A stamped screen, 15 mm across and 0.3 mm thick, has to be carried in the throat of a rubber bellows cup by a ring that fingers can push in and pull out. With heights from the cup's lip, the screen lies at 2.8 to 3.1 mm, the throat is 16.4 mm wide with a groove of 18 mm from 2.5 to 3.4 mm, and the cup's upper waist is 17.2 mm wide inside at 8.9 mm. The ring rises 8 mm as the cup closes, and should then steady the folds and take up to 36 N against the cup's conical roof, clear of an 11 mm barb on the axis, without trapping air in the folds; yearly need is 36,000.

Moulding PP directly round the screen holds it without a second part or glue. The bore is 13.6 mm, so the ring grips 0.7 mm of the screen's edge and clears the barb by 1.3 mm a side.

A flange 18 mm across and 0.9 mm thick fills the cup's groove. The mould parts there, and a flat on the flange keeps the gate's stub inside the round. The ring starts 2 mm above the lip, clear of a flat carton.

Above the flange it stands up to 6 mm, with an outside of 16 mm. It enters the waist with 0.6 mm a side and meets the roof at the end of the stroke. Four notches, 2 mm wide and 1.5 mm deep, let air in and out of the closed folds. At the top edge about 30 mm² is left to carry the 36 N, 1.2 MPa.

The part in FreeCAD (millimetres):

```python
"""Filter rim. Moulded round the screen's edge. It holds the throat open; as the folds close it runs into the upper waist, keeps them in line, and ends in the cup's conical roof."""

import math
import FreeCAD as App
import Part
from FreeCAD import Vector

FILTER_D, FILTER_BORE, FILTER_Z = 16, 13.6, (2, 6)  # the filter's rim has 0.6 a side in the free upper waist, which narrows as the folds close
FILTER_DRAFT, FILTER_LEAD, FILTER_ROOT_R = 1, 0.3, 0.2
FILTER_FLANGE_D, FILTER_FLANGE_Z, FILTER_GATE_FLAT = 18, (2.5, 3.4), 8.5  # it sits in a groove of the cup's throat
FILTER_VENTS, FILTER_VENT_W, FILTER_VENT_H = 4, 2, 1.5  # notches that let air in and out of the closed folds
SCREEN_D, SCREEN_T, SCREEN_Z = 15, 0.3, 2.8

(foot, top), (low, high), rim_r, bore_r, flange_r = FILTER_Z, FILTER_FLANGE_Z, FILTER_D / 2, FILTER_BORE / 2, FILTER_FLANGE_D / 2
lean = (top - high) * math.tan(math.radians(FILTER_DRAFT))

section = [(bore_r, foot), (rim_r, foot), (rim_r, low), (flange_r, low), (flange_r, high), (rim_r, high), (rim_r - lean, top - FILTER_LEAD),
           (rim_r - lean - FILTER_LEAD, top), (bore_r + lean, top), (bore_r, high), (bore_r, foot)]
profile = Part.Face(Part.makePolygon([Vector(x, 0, z) for x, z in section]))
rim = profile.revolve(Vector(0, 0, 0), Vector(0, 0, 1), 360)

roots = [e for e in rim.Edges
         if isinstance(e.Curve, Part.Circle) and abs(e.Curve.Radius - rim_r) < 1e-4
         and any(abs(e.Curve.Center.z - z) < 1e-4 for z in FILTER_FLANGE_Z)]
rim = rim.makeFillet(FILTER_ROOT_R, roots)

vent = Part.makeBox(rim_r, FILTER_VENT_W, FILTER_VENT_H, Vector(rim_r / 2, -FILTER_VENT_W / 2, top - FILTER_VENT_H))
for i in range(FILTER_VENTS):
    rim = rim.cut(vent.rotated(Vector(0, 0, 0), Vector(0, 0, 1), i * 360 / FILTER_VENTS))

rim = rim.cut(Part.makeBox(flange_r, flange_r, high - low, Vector(FILTER_GATE_FLAT, -flange_r / 2, low)))
rim = rim.cut(Part.makeCylinder(SCREEN_D / 2, SCREEN_T, Vector(0, 0, SCREEN_Z)))

result = rim
Part.show(result)
```
